- This cap closes the motor end of a ball screw axis and holds the screw's thrust bearing.
- Datum: screw axis at the profile's end face; z toward the motor, y up.
- Profile: M4 threads at x ±24.75, y −25.5 and 13; 3 mm dowels standing out 4 at x ±25.5, y 6.
- Bearing 22 × 11 from z 5, its outer ring clamped from behind by an M26 × 1 threaded ring.
- Stop buffer on the profile side: 23 mm round with a 24 mm bead, sunk 2.
- Strip clamp 41 wide, underside at y 16, reaching in 8 at its middle and 4.5 at its sides; its lowest 2.5 mm is 8 deep throughout.
- Coupling housing: face at z 21, bore 32, four M4 screws 21 from the axis (up, down, left, right), 3 mm dowel at x 23, y −11.
- Thrust 470 N either way.
- Room: 60 wide, y −40 to 32.
- 4,000 a year.

The cap ties five neighbours to one axis, so I die-cast it in A380 and cut bearing seat, thread and spigot in one set-up. The two dowel holes toward the profile are reamed to 3.02, which places the bearing without adjustment. The one toward the housing is reamed to 2.98, so its dowel is pressed into the cap.

The seat starts at z 5 and is 10.5 deep. The 11 mm bearing therefore stands 0.5 proud, and the threaded ring clamps it and not the casting. Thrust toward the profile lands on a shoulder between 18 and 22 mm: 470 N on 126 mm² is under 4 MPa.

A spigot 6 long centres the coupling housing and gives the M26 thread its length. The block is cored from both faces down to a 3 mm web, with 4 mm ribs in a cross on the motor side. The cores have 2.5° of draft. The strip clamp sits in an arched recess, with a deeper slot at its foot that hooks the clamp down. Screw heads are sunk 4.5 mm, so the housing seats flat.

The model, in FreeCAD:

```python
"""Drive cap."""

import math
import FreeCAD as App
import Part
from FreeCAD import Vector

STOCK = 0.5  # on cast faces that are machined
DRAFT = 1  # on outer faces too
CORE_DRAFT = 2.5
CORE_R = 0.8
LEAD_IN = 0.3
PITCH = {3: 0.5, 4: 0.7, 5: 0.8}
CLEAR = {2.2: 2.4, 3: 3.4, 4: 4.5, 5: 5.5}
RUN_OUT = 3  # pitches of drilled hole under a thread
DRILL_POINT = 140
REAM_STOCK, REAM_RUN_OUT = 0.2, 0.7
SIZE = 60
AXIS_Z = 40
LIP_Z = 56
CAP_SCREWS = [(side * 24.75, z - AXIS_Z) for z in (14.5, 53) for side in (-1, 1)]
CAP_DOWELS = [(side * 25.5, 46 - AXIS_Z) for side in (-1, 1)]  # they put each cap's bearing in line with the nut
DOWEL_BOSSES = [(x, y, 4) for x, y in CAP_DOWELS]
DOWEL_D = 3
DOWEL_DEPTH = 4.5
DOWEL_PRESS = 0.02
CAP_PLAY = 0.02  # on its dowels
CAP_W = 59.6
DRIVE_CAP_L, DRIVE_CAP_H = 21, 69.8
CAP_SINK_D, CAP_SINK = 8, 4.5
BUFFER_D = 23
BUFFER_SINK = 2
BEAD_GROOVE_D = 24.2
BEAD_GROOVE_W = 1
SPIGOT_D, SPIGOT_L = 32, 6
BEARING_D = 22
FIXED_BEARING_W = 11  # 30/8, two rows in angular contact, with the bore and outside of the 608
FIXED_SEAT = 5
SHOULDER_D = 18
FIXED_END = FIXED_SEAT + FIXED_BEARING_W
RETAINER_D = 26
FINE_PITCH = 1
CLAMP_W = 41
CLAMP_BACK = 8
CLAMP_SIDE = 4.5
CLAMP_ARCH_R = ((CLAMP_W / 2) ** 2 / (CLAMP_BACK - CLAMP_SIDE) + CLAMP_BACK - CLAMP_SIDE) / 2
CLAMP_TAB = 2.5
HOUSING_SCREWS = [(21, 0), (0, 21), (-21, 0), (0, -21)]
HOUSING_DOWEL = (23, -11)
HOUSING_THREAD = 8.1


def placed(shape, places):
    """Copies of the shape at each of the places."""
    return [shape.translated(Vector(*place)) for place in places]


def turned(outline):
    """A solid of revolution about z from (diameter, z) corners."""
    points = [Vector(d / 2, 0, z) for d, z in outline]
    section = Part.Face(Part.makePolygon(points + points[:1]))
    return section.revolve(Vector(0, 0, 0), Vector(0, 0, 1), 360)


def blind_hole(d, depth, core, end):
    """A hole down from z = 0 that is drilled at core, with the drill's point, and then opened to d."""
    point = core / 2 / math.tan(math.radians(DRILL_POINT / 2))
    return turned([(0, 0), (d, 0), (d, -depth), (core, -depth), (core, -end), (0, -end - point)])


def tapped(d, depth):
    return blind_hole(d, depth, d - PITCH[d], depth + RUN_OUT * PITCH[d])


def reamed(d, depth):
    return blind_hole(d, depth, round(d) - REAM_STOCK, depth + REAM_RUN_OUT)


def bored(d, mouth, floor):
    """A flat-bottomed seat with a lead-in at its mouth."""
    lead = math.copysign(LEAD_IN, floor - mouth)
    return turned([(0, mouth), (d + 2 * LEAD_IN, mouth), (d, mouth + lead), (d, floor), (0, floor)])


def ring(outside, inside, z0, z1):
    return turned([(inside, z0), (outside, z0), (outside, z1), (inside, z1)])


def round_spigot(d, root, tip):
    """What is machined away round a spigot that rises from a face, with the spigot's lead-in."""
    lead = math.copysign(LEAD_IN, tip - root)
    return turned([(d, root), (2 * SIZE, root), (2 * SIZE, tip + 9 * lead), (0, tip + 9 * lead), (0, tip), (d - 2 * LEAD_IN, tip), (d, tip - lead)])


def drafted(sketch, z0, z1, angle, radius=0):
    """The sketch at z0, drawn to z1 with its sides leaning in, and rounded there by radius.

    A sketch is a wire through the centres of its corners, and the corners' radius.
    """
    centres, corner = sketch
    lean = abs(z1 - z0) * math.tan(math.radians(angle))
    start = centres.makeOffset2D(corner).Wires[0].translated(Vector(0, 0, z0))
    end = centres.makeOffset2D(corner - lean).Wires[0].translated(Vector(0, 0, z1))
    body = Part.makeLoft([start, end], True, True)
    if radius:
        body = body.makeFillet(radius, [e for e in body.Edges if abs(e.CenterOfMass.z - z1) < 0.01])
    return body


def rectangle(length, width, at=(0, 0)):
    x, y = at[0] - length / 2, at[1] - width / 2
    corners = [Vector(x, y, 0), Vector(x + length, y, 0), Vector(x + length, y + width, 0), Vector(x, y + width, 0)]
    return Part.makePolygon(corners + corners[:1])


def rounded(length, width, radius, at=(0, 0)):
    return rectangle(length - 2 * radius, width - 2 * radius, at), radius


def cap_block(length, height):
    return drafted(rounded(CAP_W, height, 0.9, (0, height / 2 - AXIS_Z)), -STOCK, length + STOCK, DRAFT)


def cap_blank(length, height):
    """A cap's block, with the arched recess of its strip clamp and the slot for the clamp's tabs."""
    base, mouth = LIP_Z - AXIS_Z - 0.25, CLAMP_W + 0.5
    room = drafted(rounded(mouth, 20, 0.4, (0, base + 10)), -STOCK, CLAMP_BACK + 0.1, DRAFT)
    y, rise = base + CLAMP_TAB + 0.5, CLAMP_BACK - CLAMP_SIDE + 1
    over = Part.makeBox(mouth + 2, 20, 2 * rise, Vector(-mouth / 2 - 1, y, CLAMP_BACK - rise))
    arch = Part.makeCylinder(CLAMP_ARCH_R, 20, Vector(0, y, CLAMP_BACK + 0.2 - CLAMP_ARCH_R), Vector(0, 1, 0))
    recess = room.cut(over.cut(arch))
    return cap_block(length, height).cut(recess)


def cored_out(low, high, bosses, ribs=()):
    """The pockets of a cap between heights low and high: all but its rim, its ribs (length, width) and its bosses (x, y, radius)."""
    solid = [Part.Face(rectangle(length, width)) for length, width in ribs]
    for x, y, radius in bosses + [(x, y, 5.5) for x, y in CAP_SCREWS]:
        # each circle starts in the rim or in a rib, so that no pocket's wall is parted there
        start = 90 if x == 0 else 0 if x > 0 else 180
        circle = Part.makeCircle(radius, Vector(x, y, 0), Vector(0, 0, 1), start, start + 360)
        solid.append(Part.Face(Part.Wire([circle])))
    pockets = Part.Face(rectangle(53, high - low, (0, (low + high) / 2 - AXIS_Z))).cut(solid)
    return [(face.OuterWire.makeOffset2D(-1.5).Wires[0], 1.5) for face in pockets.Faces]


def cap_screw_core(length):
    seat = length - CAP_SINK + STOCK
    return turned([(0, -STOCK), (3, -STOCK), (CLEAR[4] - 0.5, seat), (CAP_SINK_D - 1.1, seat), (CAP_SINK_D - 0.5, length + STOCK), (0, length + STOCK)])


def cap_screw_hole(length):
    return turned([(0, 0), (CLEAR[4], 0), (CLEAR[4], length - CAP_SINK), (CAP_SINK_D, length - CAP_SINK), (CAP_SINK_D, length), (0, length)])


def buffer_pocket():
    groove = ring(BEAD_GROOVE_D, 0, BUFFER_SINK - BEAD_GROOVE_W, BUFFER_SINK)
    return bored(BUFFER_D, 0, BUFFER_SINK).fuse(groove).removeSplitter()


def drive_cap_casting():
    bosses = [(0, 0, SPIGOT_D / 2 + 0.8), (*HOUSING_DOWEL, 3.8)] + [(x, y, 4) for x, y in HOUSING_SCREWS]
    face, tip = DRIVE_CAP_L + STOCK, DRIVE_CAP_L + SPIGOT_L + STOCK
    cap = cap_blank(DRIVE_CAP_L, DRIVE_CAP_H)
    for pocket in cored_out(3, 53, [(0, 0, BUFFER_D / 2 + 3)] + DOWEL_BOSSES):
        cap = cap.cut(drafted(pocket, -STOCK, 8, CORE_DRAFT, CORE_R))
    for pocket in cored_out(12.5, 66.5, bosses, ((2 * SIZE, 4), (4, 2 * SIZE))):
        cap = cap.cut(drafted(pocket, face, 11, CORE_DRAFT, CORE_R))
    for x in (-19.8, 0, 19.8):
        cap = cap.cut(drafted(rounded(11.5, 4.8, 1.6, (x, 6 - AXIS_Z)), 7, DRIVE_CAP_L - 3, CORE_DRAFT, CORE_R))
    cap = cap.cut(placed(cap_screw_core(DRIVE_CAP_L), CAP_SCREWS))
    cap = cap.cut(placed(turned([(0, face), (3.2, face), (2.6, face - 9), (0, face - 9)]), HOUSING_SCREWS))
    cap = cap.fuse(turned([(0, face), (SPIGOT_D + 1.2, face), (SPIGOT_D + 0.8, tip), (0, tip)])).removeSplitter()
    return cap.cut(turned([(0, -STOCK), (BUFFER_D - 0.8, -STOCK), (BUFFER_D - 1.2, BUFFER_SINK - STOCK), (SHOULDER_D - 1.3, BUFFER_SINK - STOCK),
                           (SHOULDER_D - 0.8, FIXED_SEAT + STOCK), (BEARING_D - 1.6, FIXED_SEAT + STOCK), (BEARING_D - 0.6, FIXED_END),
                           (RETAINER_D - 2.5, FIXED_END), (RETAINER_D - 1.6, tip), (0, tip)]))


tip, relief, core = DRIVE_CAP_L + SPIGOT_L, FIXED_END - 0.5, RETAINER_D - FINE_PITCH
cap = drive_cap_casting()
cap = cap.cut(Part.makeBox(2 * SIZE, 2 * SIZE, SIZE, Vector(-SIZE, -SIZE, -SIZE)))
cap = cap.cut(round_spigot(SPIGOT_D - 0.04, DRIVE_CAP_L, tip))
cap = cap.cut(turned([(0, tip), (RETAINER_D, tip), (RETAINER_D, relief + 2), (core, relief + 2), (core, relief), (SHOULDER_D, relief), (SHOULDER_D, 0), (0, 0)]))
cap = cap.cut(bored(BEARING_D, relief, FIXED_SEAT))
cap = cap.cut(buffer_pocket())
cap = cap.cut(placed(cap_screw_hole(DRIVE_CAP_L), CAP_SCREWS))
cap = cap.cut(placed(tapped(4, HOUSING_THREAD), [(x, y, DRIVE_CAP_L) for x, y in HOUSING_SCREWS]))
cap = cap.cut(placed(reamed(DOWEL_D - DOWEL_PRESS, DOWEL_DEPTH), [(*HOUSING_DOWEL, DRIVE_CAP_L)]))
dowel_hole = reamed(DOWEL_D + CAP_PLAY, DOWEL_DEPTH).rotated(Vector(0, 0, 0), Vector(1, 0, 0), 180)
cap = cap.cut(placed(dowel_hole, CAP_DOWELS))

result = cap.removeSplitter()
Part.show(result)
```
